Structural body of a robot's forearm. Datum: elbow axis, reducer seat z=0, spindle at x=-275, mm.

From below: reducer, 90 across, twelve M3 on 84 from 15°. Spindle nut, 48 across, seat z=1, six M4 on 56 from 30°. Its cover, at z=2: M3 at (-293,±33), (-234,±28).

From above: motor at z=9, pilot 50 with 1 mm O-ring, four M5 on 70 at 45°. At z=60: M5 at (-313,±33), (-253,±50), (-191.9,±56), (-159.8,±52), (-121.8,±52); 5 mm dowels (-265,±51); lid M3 (-224,±60.3), (-16,±59.2). At z=30: M4 (-94.4,±27), (-69.4,±27). At z=17: M5 (-83,±39), (40,±23.5).

The inner arm's top is z=-8. Its stop block, radius 66–76 and ±20° about the line to the shoulder, rises to z=0.5; this part must strike it, through rubber, just past ±150°. Elbow zero needs a mark.

Loads: 750 N at the spindle, 73 N m at the elbow. Indoors; 1,000 yearly.

So many seats at different heights suit a casting: A356 in sand, its open side down over a core, then milled from below and above. At 1,000 a year a pattern pays and a die would not.

The shape is a tub, 58 mm deep, with 4.5 mm walls and floor. At the elbow 750 × 0.275 = 206 N m bends it. As a plain U section, without ribs, that gives about 26 MPa, which is low for A356.

The reducer seat and the spindle nut's bore are both cut from below in one set-up, so the two axes come out parallel. Thick bosses back both.

The rim's threads stand in ribs that run down the wall, and the lower seats are drafted bosses on the floor. The neck ends 1 mm above the inner arm.

The stop lug reaches out to radius 90 and widens outward as a dovetail, so its rubber can't slide off outwards. A small notch, milled into the lower edge behind the elbow, marks zero. Paint covers all but the seats.

CAD program (CadQuery, mm):

```python
"""Outer arm. Heights here are from the robot's table: the reducer seat, z=0 in the brief, is at 279."""

import math
import cadquery as cq

OUTER = 275
DRAFT = math.tan(math.radians(1.2))
PITCH = {3: 0.5, 4: 0.7, 5: 0.8, 6: 1}
LEAD_IN = 0.5
DOWEL_SEAT = 4.98
MARK_D, MARK_LENGTH = 3.175, 6  # zero marks of the axes
NECK_R, NECK_Z, TUB_Z0, TUB_Z1, TUB_R, TUB_BULGE, TUB_WALL = 58, 272, 281, 339, 63, 3, 4.5
COVER_R = 62
CHANNEL_X = (-224, -16)
NUT_COVER_SCREWS = [(-18, -33), (-18, 33), (41, -28), (41, 28)]


def ring(circle, count, first=0):
    return [(circle / 2 * math.cos(math.radians(first + 360 * k / count)), circle / 2 * math.sin(math.radians(first + 360 * k / count))) for k in range(count)]


def shifted(points, dx, dy=0):
    return [(x + dx, y + dy) for x, y in points]


def both_sides(*points):
    return [(x, s * y) for x, y in points for s in (-1, 1)]


MOTOR_400 = {"square": 60, "pilot": 50, "circle": 70}
MOTOR_WALL = 9
SEAL_DEPTH, SEAL_WIDTH, MOTOR_CORD = 0.78, 1.4, 1  # an O-ring's groove, in cords; the cord round an arm motor's pilot
MOTOR_GLAND = (MOTOR_400["pilot"] + 2 * SEAL_WIDTH * MOTOR_CORD, SEAL_DEPTH * MOTOR_CORD)
GEAR_20 = {"d": 90, "circle": 84}
J2_SEAT = 279
NUT_RING = 48
NUT_FLANGE = 64
NUT_CIRCLE = 56
SPLINE_SEAT = 280
SPLINE_BOSS = (66, 293)
BRIDGE_SCREWS = both_sides((-38, 33), (22, 50))
BRIDGE_DOWELS = both_sides((10, 51))
BELT_PITCH = 5
MODULE = BELT_PITCH / math.pi
J3_BELT = {"length": 425, "wheel": 36, "pinion": 24}
J4_BELT = {"length": 330, "wheel": 48, "pinion": 14}
J4_MOTOR_BELT = {"length": 410, "wheel": 56, "pinion": 14}


def centres(belt):
    """Distance between the shafts that a stock belt gives."""
    free = belt["length"] - (belt["wheel"] + belt["pinion"]) * BELT_PITCH / 2
    return round((free + math.sqrt(free ** 2 - 2 * ((belt["wheel"] - belt["pinion"]) * MODULE) ** 2)) / 4, 1)


J3_X, COUNTER_X = -OUTER + centres(J3_BELT), -OUTER + centres(J4_BELT)
J4_X, J4_DECK = COUNTER_X + centres(J4_MOTOR_BELT), 309
J3_SLOTS, J4_SLOTS, HOLDER_SLOTS = both_sides((-22, 52), (16, 52)), both_sides((-15, 27), (10, 27)), both_sides((0, 56))
PILLARS = both_sides((-83, 39), (40, 23.5))
PILLAR_Z = 296
STRIKER = (90, 4, 273)
CENTRE = [(0, 0)]


def slab(sketch, z0, z1, taper):
    """A plan outline, extruded from height z0 to z1."""
    return cq.Workplane("XY", origin=(0, 0, z0)).placeSketch(sketch).extrude(z1 - z0, taper=taper)


def turned(profile, at=CENTRE):
    """A profile of (radius, height), revolved about the vertical at each point."""
    solid = cq.Workplane("XZ").polyline(profile).close().revolve(360, (0, 0, 0), (0, 1, 0)).val()
    return cq.Workplane("XY").pushPoints(at).eachpoint(lambda place: solid.moved(place))


def boss(d, root, top, at=CENTRE, slope=1.5 * DRAFT):
    """A drafted boss, d across at its top."""
    return turned([(0, root), (d / 2 + abs(top - root) * slope, root), (d / 2, top), (0, top)], at)


def drilled(d, z0, z1, at=CENTRE):
    return turned([(0, z0), (d / 2, z0), (d / 2, z1), (0, z1)], at)


def seat(d, mouth, floor, at=CENTRE):
    """A bore with a lead-in at its mouth."""
    way = math.copysign(LEAD_IN, floor - mouth)
    return turned([(0, mouth), (d / 2 + LEAD_IN, mouth), (d / 2, mouth + way), (d / 2, floor), (0, floor)], at)


def tapped(m, mouth, end, at):
    """A blind thread; its core hole goes three pitches deeper."""
    core, deep = (m - PITCH[m]) / 2, end + math.copysign(3 * PITCH[m], end - mouth)
    return turned([(0, mouth), (m / 2, mouth), (m / 2, end), (core, end), (core, deep), (0, deep)], at)


def doweled(mouth, at):
    r, core = DOWEL_SEAT / 2, 4.8 / 2
    return turned([(0, mouth), (r, mouth), (r, mouth - 9), (core, mouth - 9), (core, mouth - 10), (0, mouth - 10)], at)


def oblong(x0, x1, y0, y1, r):
    return (
        cq.Sketch()
        .push([((x0 + x1) / 2, (y0 + y1) / 2)])
        .rect(abs(x1 - x0), abs(y1 - y0))
        .reset()
        .vertices()
        .fillet(r)
    )


FLANK_CENTRE = ((OUTER / 2) ** 2 - TUB_BULGE ** 2) / (2 * TUB_BULGE)
FLANK_ANGLE = math.atan2(OUTER / 2, FLANK_CENTRE)


def flank_y(x, r):
    """Half the outer arm's width at x, where its ends have radius r."""
    return math.sqrt((FLANK_CENTRE + TUB_BULGE + r) ** 2 - (x + OUTER / 2) ** 2) - FLANK_CENTRE


def tub_point(arc, t, r):
    """The point at t (0 to 1) on one of the four arcs round the outer arm: back, far flank, nose, near flank."""
    cx, cy = [(0, 0), (-OUTER / 2, -FLANK_CENTRE), (-OUTER, 0), (-OUTER / 2, FLANK_CENTRE)][arc]
    radius, half = (FLANK_CENTRE + TUB_BULGE + r, FLANK_ANGLE) if arc % 2 else (r, math.pi / 2 - FLANK_ANGLE)
    a = arc * math.pi / 2 + (2 * t - 1) * half
    return cx + radius * math.cos(a), cy + radius * math.sin(a)


def tub_plan(r, z):
    plan = cq.Workplane("XY", origin=(0, 0, z)).moveTo(*tub_point(0, 0, r))
    for arc in range(4):
        plan = plan.threePointArc(tub_point(arc, 0.5, r), tub_point(arc, 1, r))
    return plan.close().val()


def striker_plan():
    """The lug under the outer arm that carries the elbow bumper; it widens outward, as a dovetail"""
    r0, (r1, angle, _) = NECK_R - 8, STRIKER
    c, s = math.cos(math.radians(angle)), math.sin(math.radians(angle))
    return (
        cq.Sketch()
        .arc((-r1 * c, r1 * s), (-r1, 0.0), (-r1 * c, -r1 * s))
        .segment((-r1 * c, -r1 * s), (-r0 * c, -r0 * s))
        .arc((-r0 * c, -r0 * s), (-r0, 0.0), (-r0 * c, r0 * s))
        .segment((-r0 * c, r0 * s), (-r1 * c, r1 * s))
        .assemble()
        .vertices()
        .fillet(3)
    )


def tub_skin():
    plans = [tub_plan(TUB_R - (TUB_Z1 - z) * DRAFT, z) for z in (TUB_Z0, TUB_Z1)]
    return (
        cq.Workplane(obj=cq.Solid.makeLoft(plans, True))
        .faces("<Z")
        .edges()
        .fillet(2)
        .union(boss(2 * NECK_R, TUB_Z0, NECK_Z))
        .union(boss(NUT_FLANGE, TUB_Z0 + 1, SPLINE_SEAT, SHAFT_AT))
        .union(slab(striker_plan(), STRIKER[2], TUB_Z0 + 1, taper=-1.5))
    )


COVER_SCREWS = [(x, s * (flank_y(x, COVER_R) - 3.5)) for x in CHANNEL_X for s in (-1, 1)]
SHAFT_AT = [(-OUTER, 0)]
J2_MARK = [(TUB_R - 0.7, 0)]


def gear_screws(gear):
    return ring(gear["circle"], 12, 15)


J2_MOTOR_Z = J2_SEAT + MOTOR_WALL
TUB_FLOOR = TUB_Z0 + TUB_WALL
DECK_HOLES = shifted(BRIDGE_SCREWS, -OUTER) + shifted(HOLDER_SLOTS, COUNTER_X) + shifted(J3_SLOTS, J3_X)


def motor_screws(motor):
    return ring(motor["circle"], 4, 45)


def motor_seat(mouth, end):
    """The bore for an arm motor's pilot, with the gland of the O-ring that keeps the grease in."""
    pilot, gland = MOTOR_400["pilot"] / 2, MOTOR_GLAND[0] / 2
    step = mouth + math.copysign(MOTOR_GLAND[1], end - mouth)
    return turned([(0, mouth), (gland, mouth), (gland, step), (pilot, step), (pilot, end), (0, end)])


def wall_ribs():
    """Plans of the ribs on the tub's wall that carry bridge, holder, motor plate and cover"""
    ribs = [oblong(x - 6, x + 6, math.copysign(abs(y) - 5, y), math.copysign(80, y), 5.5) for x, y in DECK_HOLES[4:]]
    ribs += [oblong(x - 5, x + 5, math.copysign(abs(y) - 5, y), math.copysign(80, y), 4.5) for x, y in COVER_SCREWS]
    for (x, y), (back, _), (pin, _) in zip(BRIDGE_SCREWS, BRIDGE_SCREWS[2:], BRIDGE_DOWELS):
        turn = cq.Location((-OUTER, 0, 0), (0, 0, 1), math.degrees(math.atan2(y, x)))
        ribs.append(oblong(44, 80, -6, 6, 5.5).moved(turn))
        ribs.append(oblong(pin - 6 - OUTER, back + 6 - OUTER, math.copysign(44, y), math.copysign(80, y), 5.5))
    return ribs


def tub_room():
    """The inside of the outer arm, with the bosses for its drives"""
    plans = [tub_plan(TUB_R - TUB_WALL - (TUB_Z1 - z) * 1.3 * DRAFT, z) for z in (TUB_FLOOR, TUB_Z1)]
    room = cq.Workplane(obj=cq.Solid.makeLoft(plans, True)).faces("<Z").edges().fillet(3)
    for plan in wall_ribs():
        room = room.cut(slab(plan, TUB_Z1, TUB_Z0, taper=-1.5))
    half = MOTOR_400["square"] / 2
    return (
        room.cut(boss(100, TUB_FLOOR - 1, J2_MOTOR_Z - 1, slope=0.5))
        .cut(slab(oblong(-half, half, -half, half, 4), J2_MOTOR_Z, TUB_FLOOR, taper=-3))
        .cut(boss(SPLINE_BOSS[0], TUB_FLOOR - 1, SPLINE_BOSS[1], SHAFT_AT))
        .cut(boss(11, TUB_FLOOR - 1, J4_DECK, shifted(J4_SLOTS, J4_X)))
        .cut(boss(12, TUB_FLOOR - 1, PILLAR_Z, PILLARS))
    )


tub = (
    tub_skin()
    .cut(tub_room())
    .cut(seat(GEAR_20["d"], NECK_Z, J2_SEAT))
    .cut(motor_seat(J2_MOTOR_Z, J2_SEAT))
    .cut(seat(NUT_RING, SPLINE_SEAT, SPLINE_BOSS[1], SHAFT_AT))
    .cut(drilled(3, J2_SEAT, J2_MOTOR_Z, gear_screws(GEAR_20)))
    .cut(drilled(5, J2_SEAT, J2_MOTOR_Z, motor_screws(MOTOR_400)))
    .cut(drilled(4, SPLINE_SEAT, SPLINE_BOSS[1], shifted(ring(NUT_CIRCLE, 6, 30), -OUTER)))
    .cut(drilled(3, TUB_Z0, TUB_FLOOR, shifted(NUT_COVER_SCREWS, -OUTER)))
    .cut(tapped(5, TUB_Z1, TUB_Z1 - 13, DECK_HOLES))
    .cut(doweled(TUB_Z1, shifted(BRIDGE_DOWELS, -OUTER)))
    .cut(tapped(3, TUB_Z1, TUB_Z1 - 8.5, COVER_SCREWS))
    .cut(tapped(4, J4_DECK, J4_DECK - 12, shifted(J4_SLOTS, J4_X)))
    .cut(tapped(5, PILLAR_Z, PILLAR_Z - 10, PILLARS))
    .cut(drilled(MARK_D, TUB_Z0, TUB_Z0 + MARK_LENGTH, J2_MARK))
)

result = tub
```
